A distance sensor weighing about 2 g has to look out through a robot's end wall, but the nearest firm surface is the deck above it. This bracket joins the two. Datum: floor under the robot's centre; y toward the end wall, z up.

- Deck: underside at z = 138. Two 3 mm tapping screws come down at x = 128, y = 158 and 172.
- Sensor board: 20 mm wide and 24 mm high, its back at y = 189.9, centred at x = 122, z = 76. Two 2 mm tapping screws hold it at x = 128, z = 67 and 85.
- The board's plug sticks out 4 mm behind it, between x = 116 and 120.
- A shell flange, 5 mm deep, lies under the deck from y = 180 outward.
- The sensor must stay square to the wall while the robot shakes.
- Twenty a year, indoors.

The sensor weighs next to nothing, so the bracket only has to put it in the right place and stay stiff. One profile, 8 mm thick, does that: a foot under the deck, an arm down, and a slope forward to the board. It's printed in PETG on its side, so every layer follows the whole profile and the arm doesn't bend across the layers.

The arm drops at y = 178, 2 mm behind the shell's flange, and goes forward at 45° only below it. Centred on x = 128, the bracket lies behind both of the board's holes and stays 4 mm clear of the plug.

All four screws cut their own threads. The deck's pilot holes are 2.5 mm wide and 10 mm deep, in a foot 12 mm high at the back; the sensor's are 1.6 mm wide and 6 mm deep.

The part in CadQuery (millimetres):

```python
"""Ranger hanger. Hangs from the deck and holds the obstacle ranger by its two holes, just clear of the pane in the end wall."""

import cadquery as cq

HALF = 200  # half the side of the body
SHELL_TOP = 138
SEAM = 122  # from the middle of a face to its seams
WALL = 3
PANE_T = 2
PILOT_D = 2.5
SMALL_PILOT_D = 1.6  # for 2 mm tapping screws
EYE_HOLES = [(-6, -9), (-6, 9)]
RANGER_SIZE = (20, 24)
RANGER_LENS = (8, 10, 3)
OBSTACLE_Z, OBSTACLE_GAP = 76, 0.5  # height of the ranger's middle, and the gap from its lens to the pane
HANGER_W, HANGER_T, HANGER_H, HANGER_Y, HANGER_SCREWS = 8, 8, 12, (152, 178), (158, 172)  # carries it under the deck
BOARD_T = 1.6

RANGER_Y, HANGER_X = HALF - WALL - PANE_T - OBSTACLE_GAP - RANGER_LENS[2] - BOARD_T, SEAM - EYE_HOLES[0][0]
OBSTACLE_EYE = cq.Plane(origin=(SEAM, RANGER_Y, OBSTACLE_Z), xDir=(-1, 0, 0), normal=(0, 1, 0))

back, front = HANGER_Y
low, high = (OBSTACLE_Z + side * (RANGER_SIZE[1] / 2 + 2) for side in (-1, 1))
knee = high + RANGER_Y - front
hanger = (
    cq.Workplane("YZ")
    .workplane(offset=HANGER_X)
    .polyline([(back, SHELL_TOP), (back, SHELL_TOP - HANGER_H), (front - HANGER_T, knee), (front - HANGER_T, high), (RANGER_Y - HANGER_T, low),
               (RANGER_Y, low), (RANGER_Y, high), (front, knee), (front, SHELL_TOP)])
    .close()
    .extrude(HANGER_W / 2, both=True)
    .copyWorkplane(cq.Workplane("XY", origin=(0, 0, SHELL_TOP)))
    .pushPoints([(HANGER_X, y) for y in HANGER_SCREWS])
    .hole(PILOT_D, HANGER_H - 2)
    .copyWorkplane(cq.Workplane(OBSTACLE_EYE))
    .pushPoints(EYE_HOLES)
    .hole(SMALL_PILOT_D, HANGER_T - 2)
)

result = hanger
```
